A printed strain gauge film has to be fixed to the steel diaphragm of a gear, and its rear copper kept off the steel. Design what goes between them; we build 2,000 units a year with one each.

All diameters are on the gear's axis. The film is a ring from 68 to 81 mm, 0.1 mm thick, with copper on its back from just outside 70 mm. Two tongues, 8 mm wide, reach inward from the ring and hang free; tracks cross the ring's inner edge to them. Its torque grids lie on a 76.6 mm circle and must follow the steel's strain. The diaphragm is flat from 64.8 to 86.4 mm.

The diaphragm flexes twice per input turn, most toward its inside. Tracks bonded right to the film's inner edge would see an estimated 600 microstrain each way, and plated copper bears about 550. Grease surrounds it all.

The layer has to insulate, pass on strain under the grids, and spare the tracks at the film's inner edge. Double-sided bonding film does the first two in one piece, and needs no measured glue.

It is 0.05 mm thick, half the film's own thickness, and must be a kind that cures hard, such as epoxy, at about 1,000 MPa in shear. The gauge film, at about 20,000 MPa, then takes up nearly two thirds of the steel's strain within about √(20,000 × 0.1 × 0.05 / 1,000) = 0.3 mm of the bond's edge, and 95% within about 1 mm, so little is lost at the grids. Soft pressure-sensitive tape, at about 1 MPa, would need some 10 mm, and would lose most of the strain.

The outside is 81 mm, level with the film, which lets the fitter line up the two edges. The bore is 70 mm, not the film's 68. The innermost 1 mm of film therefore stays unbonded, and its tracks bridge the zone of most bending without following it. All the rear copper still has insulation behind it, and the torque grids' circle, at 76.6 mm, lies at least 2.2 mm inside the bonded area.

A plain ring without tabs or holes needs only a simple steel-rule die, and can go on at any angle.

The part in build123d (millimetres):

```python
"""Gauge backing. Sticky on both sides: it bonds the film's ring, and parts its copper from the steel. The ring's inner edge, where the
diaphragm bends most, stays unbonded, so that the tracks from the tongues don't crack."""

from build123d import *

FILM_D = 81
BACKING_T = 0.05
BACKING_BORE = 70  # just inside the film's innermost back copper


def annulus(inside, outside, z=0):
    with BuildSketch() as sketch:
        Circle(outside / 2)
        Circle(inside / 2, mode=Mode.SUBTRACT)
    return Pos(0, 0, z) * sketch.sketch


with BuildPart() as backing:
    extrude(annulus(BACKING_BORE, FILM_D), BACKING_T)

result = backing.part
```
